- Seals a flat steel lid on the hull that holds a carrier's batteries and electronics.
- Hull rim: 872 × 500 outside, 816 × 444 inside, flat and ground.
- Lid: 868 × 496, 2 mm thick, corners of 5 mm.
- Twenty M6 screws: seven along each side at 135 spacing, rows 469 apart; three at each end at 125 spacing, rows 841 apart. Both patterns are centred.
- Round each screw lies a steel ring, 15 mm outside and 2 mm thick, which sets the closed gap.
- IP54: rain, splashed mud. The lid is opened for service and closed again on the same seal.
- 300 a year.

The stop rings fix the gap at 2 mm, so thickness sets the squeeze. Foam of 3 mm is pressed by a third, enough to follow a welded rim while a 2 mm lid can still hold it down between screws.

I choose closed-cell EPDM, which does not soak up water and stands weather. One steel-rule die cuts the whole frame from sheet, so there are no glued corners to leak.

The outline is the lid's, 868 × 496 mm, and the opening is the rim's, 816 × 444 mm. That makes a band 26 mm wide. The screw holes are 15 mm, so the rings drop into them. At least 5 mm of foam remains on the inner side of each ring and 6 mm on the outer, so the seal runs on past every screw.

The model, in build123d:

```python
"""Gasket."""

from build123d import *

SIDES = (-1, 1)
HULL_FRONT = -460
HULL_REAR = 412
HULL_HALF = 250
HULL_T = 3
HULL_IN = HULL_HALF - HULL_T
HULL_L = HULL_REAR - HULL_FRONT
RIM_W = 25
LID_INSET = 2
GASKET_T = 3
LID_WASHER = (8, 15, 2)  # ISO 8738: it lies in the gasket and stops the squeeze at 33%
RIM_SCREWS, END_RIM_SCREWS = range(-405, 406, 135), (-125, 0, 125)
RIM_Y, END_RIM_X = HULL_IN - RIM_W / 2, HULL_L / 2 - HULL_T - RIM_W / 2
LID_SCREWS = [(x, s * RIM_Y) for s in SIDES for x in RIM_SCREWS] + [(s * END_RIM_X, y) for s in SIDES for y in END_RIM_SCREWS]


def flat(w, h, t, holes=(), d=0.0, r=0.0):
    """A rectangular plate or bar on z = 0, with holes of one size."""
    with BuildPart() as plate:
        with BuildSketch():
            RectangleRounded(w, h, r) if r else Rectangle(w, h)
            if holes:
                with Locations(*holes):
                    Circle(d / 2, mode=Mode.SUBTRACT)
        extrude(amount=t)
    return plate.part


with BuildPart() as gasket:
    add(flat(HULL_L - 2 * LID_INSET, 2 * (HULL_HALF - LID_INSET), GASKET_T, LID_SCREWS, LID_WASHER[1], 5))
    with BuildSketch():
        RectangleRounded(2 * END_RIM_X - RIM_W, 2 * RIM_Y - RIM_W, 5)
    extrude(amount=GASKET_T, mode=Mode.SUBTRACT)

result = gasket.part
```
